The sweeping roller of a robot vacuum is driven at one end; this part carries the other, and comes out with the roller when the owner clears hair. Datum: the roller's axis, y up, z from the chamber's end wall toward the roller; mm.

A 3 mm steel pin, fixed in the roller, reaches from the roller back to z 1. The roller's hub, 9 in diameter, ends at z 6.6. The frame has a vertical slot, open below, 12.2 wide at its mouth, y -13.5, and 11.8 wide at y 5, where a rib stops whatever is pushed in. A removable guard closes the slot at y -13.5.

The pin turns at 1,200 rpm with up to 5 N across it, dry, among dust and hair. No tool may be needed to take it out. We need 100,000 a year.

Acetal runs dry on steel, so the cap can be the bearing itself, without a bush. The pin's surface moves at 3.14 x 3 x 20 = 190 mm/s, and the pressure is 5 / (3 x 5.2) = 0.32 MPa; both are low.

The cap is a block 11.6 mm wide that slides up the slot until it meets the rib with 0.1 mm to spare. It reaches down to the guard, which then holds it without any fastener. Its flat sides stop it from turning.

It is 5.6 mm thick, which leaves 0.4 mm to the roller's hub when it stands 0.6 mm off the end wall. The bore is 3.2 mm, so the pin slips out by hand.

Below the bearing the block is hollowed from its outer face to walls of about 1.6 mm, so that this part does not sink. The bearing itself stays solid, with 4.2 mm between the bore and each side; fed through the thin walls, it would sink or hold voids round the bore. So the gate lies on the bearing, in an upper corner of its inner face, 4.6 mm beside the axis and 3.7 mm above it. That is 5.9 mm from the axis, and the roller's hub reaches only 4.5 mm. A slight sink that remains in the sides does no harm in the slot.

CAD program (CadQuery, mm):

```python
"""Bearing cap. Here z = 0 is its outer face, which stands 0.6 off the chamber's end wall."""

import cadquery as cq

DRAFT = 0.6
FREE = 3.2
ROLLER_Z = 19
MOUTH_Z = 5.5


def rect(x0, x1, y0, y1, r):
    return (
        cq.Sketch()
        .push([((x0 + x1) / 2, (y0 + y1) / 2)])
        .rect(abs(x1 - x0), abs(y1 - y0))
        .reset()
        .vertices()
        .fillet(r)
    )


pad = (
    cq.Workplane("XY")
    .placeSketch(rect(-5.8, 5.8, MOUTH_Z - ROLLER_Z, 4.9, 1))
    .extrude(5.6, taper=DRAFT)
)
pocket = (
    cq.Workplane("XY")
    .placeSketch(rect(-4.2, 4.2, MOUTH_Z - ROLLER_Z + 1.6, -4, 1))
    .extrude(4, taper=DRAFT)
)
hole = cq.Workplane("XY").circle(FREE / 2).extrude(5.6)

result = pad.cut(pocket).cut(hole)
```
